The upper half of a small camera's case also hangs the camera, 8 g in all, under a toy aircraft. The owner pulls it off by hand and must not be able to refit it backwards.

Datum: the centre of the lens bezel's face; y runs back along the lens's axis, z up. The other half meets yours at z = 0, with 1.5 mm screws at (±8.5, 7.6) and (±8.8, 44). Between the halves lie the bezel (11.6 mm across, 11.2 long, ears 14.6 across), a module 16 mm wide from y = 15.5 to 49.3, notched round the rear screws, with its board's top at z = -0.6, its 8 mm square sensor ahead of the board from y = 12.5 and its lens barrel, 7 mm across, running on into the bezel, a lead of four 0.8 mm wires leaving on the right, seen from the front, at y = 20.5, and a microSD card, 11 mm wide, from z = -0.35 to 0.65, leaving at the rear.

The aircraft's belly is flat, 18.5 mm above the datum and sloping down 12° toward the rear. Its 1 mm floor has two slots at y = 28.8, from 2.75 to 4.5 mm off centre, 8.1 mm long on the left and 10.1 on the right. The battery lies 2.5 mm above this floor. Two openings, 26 mm wide, cross the belly from y = 17.1 to 21.7 and from 40.6 to 45.2. A landing pulls with 0.4 N. 200,000 a year.

Hand removal calls for snap hooks, and ABS with a 1 mm wall gives case and hooks in one injection moulding.

Two hooks rise through the slots. They are 7.2 and 9.2 mm wide to match them, so the camera fits one way only. Each is about 0.95 mm thick with some 7 mm free, and bends 0.45 mm to pass: 1.5 × 0.95 × 0.45 / 7² = 1.3 % strain, fit for repeated use with rounded roots. Sharp corners at the case's wall would raise the strain there and could start cracks, so each hook has a 0.5 mm radius, about half its thickness, above and below the wall. To make room for the lower one, the hooks start at z = 4.5: from 4.8, only 0.3 mm of the wider hook would stand below the wall at its rear end. The catches slope at 55°, so they hold and still let go at a firm pull. The case is open under each barb, so the mould needs no slide there.

Two pillars are cut to the belly's 12° slope and bear on it as the hooks draw up. The front one reaches 1.3 mm over an opening and bears on its other 3.5 mm. The rear one is 18 mm wide, which resists rolling.

Inside, toes press the module down, ribs trap the bezel's ears, and the two halves pinch the lead, so a tug does not reach its joints. The card's slot is shared with the other half.

CAD program (CadQuery, mm):

```python
"""Camera top."""

import math
import cadquery as cq

WALL, RIB, DRAFT, PIN_DRAFT = 1.0, 0.9, 1.0, 0.6
CLEAR = 1.7
COUNTERBORE = 3.2
SOCKET_BOSS = 5.3
CATCH_ANGLE = 55  # of the hooks' barbs to their way out: they hold, and let go at a firm pull
BELLY_Z = 51.5
CAMERA_AT, CAMERA_TILT = (0, -28, 33.4), 12
CASE_Y, CASE_W, NOSE_Y, NOSE_W = (6, 52), 12.1, (2.4, 24), 11.6  # ends and half-widths of the body and of its nose
CASE_UP, NOSE_UP = (8.4, 4.6), (7.4, 6)  # heights at the front and rear end
CASE_RINGS = [(0, 0), (0.025, 0.28), (0.1, 0.56), (0.24, 0.8), (0.46, 0.95), (0.72, 1)]  # share of the way in, share of the height
BEZEL_D = 11.6
BEZEL_L = 11.2
BEZEL_EAR = (14.6, 1, 2)
CASE_SCREWS = [(8.5, 7.6), (-8.5, 7.6), (8.8, 44), (-8.8, 44)]
CASE_HEAD_Z = 1
PILLARS, PILLAR_L = [(16, 7.4), (37.5, 18)], 4.6  # y and width
MOUNT_HOOK_Y, MOUNT_HOOK_X, MOUNT_HOOK_Z, MOUNT_BARB, MOUNT_TIP = 28.8, 4.4, 4.5, 0.45, 1.4
MOUNT_ROOT_R = 0.5  # where the hooks meet the case's wall, above and below
MOUNT_HOOKS = [(-1, 7.5), (1, 9.5)]  # side and width: they differ, so that the camera goes on one way only
LEAD_Y, LEAD_W, LEAD_D = 20.5, 4, 0.8
MODULE_W = 16
MODULE_Z = -1.6
MODULE_RIBS = (24, 36)
BARREL_D = 7
CARD = (11, 15, 0.76)
CARD_LIP = (1.5, 1)
CARD_AT = (0, 39.5, -0.35)
CAMERA_PLACE = cq.Location(cq.Vector(*CAMERA_AT), cq.Vector(1, 0, 0), CAMERA_TILT)


def tan(degrees):
    return math.tan(math.radians(degrees))


def post(at, d, tip, root, draft):
    """An upright pin of diameter d at the height tip, which widens by its draft up to root."""
    height = root - tip
    return cq.Workplane(obj=cq.Solid.makeCone(d / 2, d / 2 + height * tan(draft), height, cq.Vector(*at, tip)))


def pad(xs, ys, tip, root, draft=0.0):
    """An upright block over xs and ys at the height tip, which widens by its draft toward root."""
    grow = 2 * abs(root - tip) * tan(draft)
    low, high = (0, grow) if tip < root else (grow, 0)
    w, l = abs(xs[1] - xs[0]) + low, abs(ys[1] - ys[0]) + low
    g = (high - low) / 2
    return cq.Workplane("XZ", origin=(sum(xs) / 2, sum(ys) / 2, min(tip, root))).wedge(
        w, abs(root - tip), l, -g, -g, w + g, l + g, centered=(True, False, True)
    )


def span(middle, size):
    return middle - size / 2, middle + size / 2


def case_dome(ends, half, heights, inset):
    """One half of a rounded box, lofted through plan outlines from the seam up; its crown slopes from front to rear."""
    rings, steps = [], [0]
    for way_in, share in CASE_RINGS:
        lean = inset * (1 - share ** 3 * 0.8)
        w, y0, y1 = half * (1 - way_in) - lean, ends[0] + way_in * 8 + lean, ends[1] - way_in * 6 - lean
        nose, tail = w * 0.56, w * 0.45
        flank = [(w, y0 + nose * 1.6 + (y1 - y0 - 1.6 * (nose + tail)) * f) for f in (0, 0.2, 0.5, 0.8, 1)]
        right = [(w * 0.4, y0 + nose * 0.04), (w * 0.76, y0 + nose * 0.26), (w * 0.96, y0 + nose * 0.8), *flank, (w * 0.96, y1 - tail * 0.75), (w * 0.78, y1 - tail * 0.2), (w * 0.4, y1 - tail * 0.02)]
        height = lambda y: (heights[0] + (heights[1] - heights[0]) * (y - ends[0]) / (ends[1] - ends[0]) - inset) * share - 0.3 * inset * (share == 0)
        points = [(x, y, height(y)) for x, y in [(0, y1), *((-x, y) for x, y in right[::-1]), (0, y0), *right]]
        if not rings:
            for a, b in zip(points, points[1:] + points[:1]):
                steps.append(steps[-1] + math.dist(a, b))
        outline = cq.Edge.makeSpline([cq.Vector(*p) for p in points], periodic=True, parameters=steps)
        rings.append(cq.Wire.assembleEdges([outline]))
    return cq.Solid.makeLoft(rings)


def under_belly(drop_by=0.0):
    """The space below the belly's underside, which is level in the camera's frame."""
    space = cq.Workplane("XY", origin=(0, 0, BELLY_Z - drop_by - 60)).box(100, 200, 60, centered=(True, True, False))
    return cq.Workplane(obj=space.val().moved(CAMERA_PLACE.inverse))


def case_body(inset):
    body = cq.Workplane(obj=case_dome(CASE_Y, CASE_W, CASE_UP, inset)).union(
        cq.Workplane(obj=case_dome(NOSE_Y, NOSE_W, NOSE_UP, inset))
    )
    for y, width in PILLARS:  # they bear on the belly
        outline = cq.Sketch().rect(width + 0.6 - 2 * inset, PILLAR_L + 0.6 - 2 * inset).vertices().fillet(2 - inset)
        pillar = cq.Workplane("XY", origin=(0, y, 3)).placeSketch(outline).extrude(16, taper=DRAFT)
        body = body.union(pillar.intersect(under_belly(inset)))
    return body


def bezel_seat():
    along = cq.Workplane("XZ", origin=(0, -1, 0))
    seat = along.circle(BEZEL_D / 2 + 0.05).extrude(-(BEZEL_L + 0.5))
    barrel = cq.Workplane("XZ", origin=(0, -1, 0)).circle(BARREL_D / 2 + 0.05).extrude(-(BEZEL_L + 3))
    return seat.union(barrel)


def lead_notch():
    """The halves pinch the lead here, which takes a pull off its joints."""
    return pad((CASE_W - 3, CASE_W + 1), span(LEAD_Y, LEAD_W), *span(0, LEAD_D - 0.1))


def card_slot():
    """This half's share of the slot in the tail, 11.8 x 1.6, for a microSD card."""
    edge = CARD_AT[2] + CARD_LIP[1] + 0.35
    return pad(span(0, CARD[0] + 0.8), (CASE_Y[1] - 3, CASE_Y[1] + 1), edge, -1, 3)


def case_half():
    """Wall, screw bosses, the collar round the bezel and the ribs that hold the module."""
    fittings = [post(at, SOCKET_BOSS - 0.3, -1, 12, 0.5) for at in CASE_SCREWS]
    fittings += [pad((x, x * 1.8), span(y, RIB), -1, 12, 0.5) for x, y in CASE_SCREWS[2:]]
    fittings += [pad(span(0, 2 * CASE_W), span(y, RIB), -1, 12, 0.5) for y in (BEZEL_L - BEZEL_EAR[1] - 0.65, BEZEL_L + 0.65)]
    fittings += [pad((i * (MODULE_W / 2 - 1.5), i * CASE_W), span(y, RIB), -1, 12, 0.5) for y in MODULE_RIBS for i in (-1, 1)]
    room = case_body(WALL)
    for fitting in fittings:
        room = room.cut(fitting)
    return case_body(0).cut(room).cut(bezel_seat()).cut(lead_notch()).cut(card_slot())


def mount_hooks():
    """Two spring hooks that snap through the belly's floor; their sloping catches draw the pillars up to it."""
    outer, top = MOUNT_HOOK_X, BELLY_Z + WALL
    side = [(outer - 1.2, top - 13), (outer - 0.25, top - 13), (outer, top - 0.1 / tan(CATCH_ANGLE)), (outer + 0.1 + MOUNT_BARB, top + MOUNT_BARB / tan(CATCH_ANGLE)),
            (outer + 0.1 + MOUNT_BARB, top + 0.5), (outer - 0.1, top + MOUNT_TIP), (outer - RIB, top + MOUNT_TIP)]
    hooks = []
    for i, width in MOUNT_HOOKS:
        blade = cq.Workplane("XZ", origin=(0, 30, 0)).polyline([(i * x, z) for x, z in side]).close().extrude(60)
        blade = cq.Workplane(obj=blade.val().moved(CAMERA_PLACE.inverse))
        hooks.append(blade.intersect(pad((0, i * CASE_W), span(MOUNT_HOOK_Y, width - 0.3), 18, MOUNT_HOOK_Z, 0.6)))
    return hooks


def hook_feet():
    """The hooks' feet, which run into both faces of the case's wall on a radius."""
    r, slope, feet = MOUNT_ROOT_R, (CASE_UP[1] - CASE_UP[0]) / (CASE_Y[1] - CASE_Y[0]), []
    high, low = r - 0.03, 0.03 - r - WALL  # the radii's centres, from the crown; the radii sink a little into wall and hook
    crown = lambda y: CASE_UP[0] + slope * (y - CASE_Y[0])
    for i, width in MOUNT_HOOKS:
        bars = []
        for z, inner in ((high, MOUNT_HOOK_X - 1.04), (low, MOUNT_HOOK_X - 1.08)):  # inner: just inside the hook's inner face
            bars.append(cq.Solid.makeCylinder(r, CASE_Y[1], cq.Vector(i * (inner - r), 0, crown(0) + z), cq.Vector(0, 1, slope)))
            bars += [cq.Solid.makeCylinder(r, CASE_W, cq.Vector(0, y, crown(y) + z), cq.Vector(i, 0, 0)) for y in span(MOUNT_HOOK_Y, width + 2 * r - 0.1)]
        y0, y1 = span(MOUNT_HOOK_Y, width + 2 * r - 0.2)
        side = [(y0, crown(y0) + low), (y1, crown(y1) + low), (y1, crown(y1) + high), (y0, crown(y0) + high)]
        foot = cq.Workplane("YZ", origin=(i * (MOUNT_HOOK_X - 1 - r), 0, 0)).polyline(side).close().extrude(i * (1.1 + r))
        feet.append(cq.Workplane(obj=foot.val().cut(*bars)))
    return feet


def hook_windows():
    """The case is open under each barb."""
    return [
        pad((i * (MOUNT_HOOK_X - 0.4), i * (MOUNT_HOOK_X + 1.1)), span(MOUNT_HOOK_Y, width - 0.3), 18, 0, 0.6).intersect(under_belly(-WALL - MOUNT_BARB))
        for i, width in MOUNT_HOOKS
    ]


top = case_half()
for foot in hook_feet():  # before the windows, which trim them
    top = top.union(foot)
for window in hook_windows():
    top = top.cut(window)
for hook in mount_hooks():
    top = top.union(hook)
for y in MODULE_RIBS:
    for i in (-1, 1):  # toes that press the module down
        top = top.union(pad(span(i * (MODULE_W / 2 - 0.6), 1.4), span(y, RIB - 0.05), MODULE_Z + 1, 0.5))
for at in CASE_SCREWS:
    top = top.cut(post(at, COUNTERBORE - 0.15, CASE_HEAD_Z, CASE_HEAD_Z + 10, PIN_DRAFT))
top = top.cut(cq.Workplane("XY", origin=(0, 0, -5)).pushPoints(CASE_SCREWS).circle(CLEAR / 2).extrude(30))

result = top
```
